Behind the control panel of a battery vehicle, a lamp board and a charging socket need a common carrier. The socket is plugged in every day.

Requirements, with y from the panel's middle and z from the floor:
- It is held on four bosses that stand 25 mm off the panel's back, with M3 threads at y ±56, z 85 and 126.
- The lamp board hangs on two standoffs with M3 threads, at y ±39, z 110.7.
- The charging socket has M3 threads at y ±9, z 85. The plug goes in square to the panel, with up to 50 N.
- All screws are driven from behind.
- Dry, inside the covers. 100 a year.

All three neighbours end in the same plane, so a flat plate joins them without a fold. It is laser-cut from 2 mm 5052-H32 and tumbled; nobody sees it, so it isn't painted.

The outline goes 6 mm past the boss screws: 124 x 53 mm, with 4 mm corners. Eight plain 3.4 mm holes let every M3 screw pass from behind, since the threads are in the neighbours.

Plugging in is the only real load. The socket sits level with the lower bosses, 112 mm apart, so the plate bends as a beam: 50 x 112 / 4 = 1,400 N mm. If only the lowest 20 mm of the plate worked, that would be 1,400 / 13.3 = 105 MPa. The sheet yields at nearly twice that, so stiffening edges would add work for nothing.

CAD program (CadQuery, mm):

```python
"""Lamp bracket. Holds the lamp board and the charging socket, on four bosses welded to the panel's back."""

import cadquery as cq

SIDES = (-1, 1)  # left (-y) and right; the control panel faces -x
FRONT = -300
SHEET = 2
PANEL_Z = 78
LAMP_Z = 110.7
SOCKET_H = 14
SOCKET_L = 25
BOARD_SCREWS = 78
BRACKET_X = FRONT + SHEET + SOCKET_L
BOSS_Y = 56
BOSSES_Z = (85, 126)
BRACKET_EDGE = 6
SOCKET_Z = PANEL_Z + SOCKET_H / 2
CLEAR = {3: 3.4, 4: 4.5, 5: 5.5, 6: 6.6, 8: 9}

SOCKET_SCREWS = 18
BOSS_PATTERN = [(s * BOSS_Y, z) for s in SIDES for z in BOSSES_Z]
BRACKET_HOLES = {
    "panel": BOSS_PATTERN,
    "board": [(s * BOARD_SCREWS / 2, LAMP_Z) for s in SIDES],
    "socket": [(s * SOCKET_SCREWS / 2, SOCKET_Z) for s in SIDES],
}

holes = (
    cq.Workplane("YZ", origin=(BRACKET_X, 0, 0))
    .pushPoints([p for points in BRACKET_HOLES.values() for p in points])
    .circle(CLEAR[3] / 2)
    .extrude(SHEET)
)

bracket = (
    cq.Workplane("YZ", origin=(BRACKET_X, 0, sum(BOSSES_Z) / 2))
    .rect(2 * (BOSS_Y + BRACKET_EDGE), BOSSES_Z[1] - BOSSES_Z[0] + 2 * BRACKET_EDGE)
    .extrude(SHEET)
    .edges("|X")
    .fillet(4)
    .cut(holes)
)

result = bracket
```
